- Closes the rear end of a welded chassis frame for a small electric vehicle. 100 a year.
- Datum: the vehicle's centreline, at the deck's top face.
- It fits between two upright posts whose inner faces are 580 mm apart, and is welded to them.
- Two lengthwise rails, 40 mm square and flush with the deck, butt against its front face 170 mm each side of the centreline.
- A 40 mm wide hanger plate is welded to its rear face, 170 mm right of centre. Cornering puts 2.1 kN sideways on the hanger's pin, 180 mm below the deck's top.
- Each post also lifts its end with about 0.6 kN.
- A stop button sits on the rear face, on the centreline and 20 mm below the deck's top, held by two M4 screws 74 mm apart. Only the outside can be reached after welding.
- Outdoor use in rain.

The rails are 40 mm square and flush, so a 40 × 40 mm tube gives them a full face to weld to. It is S235, which welds easily, sawn square to 580 mm.

The hanger sets the wall. Its pin lies 160 mm below the tube's middle, so 2.1 kN makes 336 N m. On a 3 mm wall, with a section modulus of 4,860 mm³, that is 69 MPa. The posts' lift, 140 mm outside the rails, adds about 17 MPa. Both together stay far below the 235 MPa yield.

A 3 mm wall gives an M4 thread only about four turns, and a nut inside could not be reached. Two 6 mm holes, 253 and 327 mm from one end, therefore take blind rivet nuts. They go through the rear wall only, at mid-height, where vertical bending hardly stresses it.

CAD program (CadQuery, mm):

```python
"""Tail crossmember, along z from its left end, with x up and y to the rear.
The origin is on the tube's axis, 290 left of the vehicle's centreline and 20 below the deck's top."""

import cadquery as cq

RIVET_HOLE = 6
TUBE, TUBE_CORNER = 40, 4
TUBE_WALL = 3
MAIN_Y = 310
CROSSMEMBER = 2 * MAIN_Y - TUBE
STOP_BUTTON_AT = 0  # on the tail: across from the centreline
STOP_BUTTON_FEET = [-37, 37]


def square_tube(w, h, wall, corner, length):
    outside = cq.Workplane("XY").rect(w, h).extrude(length).edges("|Z").fillet(corner)
    inside = (
        cq.Workplane("XY")
        .rect(w - 2 * wall, h - 2 * wall)
        .extrude(length)
        .edges("|Z")
        .fillet(corner - wall)
    )
    return outside.cut(inside)


TAIL_PILOTS = [CROSSMEMBER / 2 + STOP_BUTTON_AT + y for y in STOP_BUTTON_FEET]

# The pilots go through the rear wall only
pilots = (
    cq.Workplane("XZ")
    .pushPoints([(0, z) for z in TAIL_PILOTS])
    .circle(RIVET_HOLE / 2)
    .extrude(-TUBE)
)

result = square_tube(TUBE, TUBE, TUBE_WALL, TUBE_CORNER, CROSSMEMBER).cut(pilots)
```
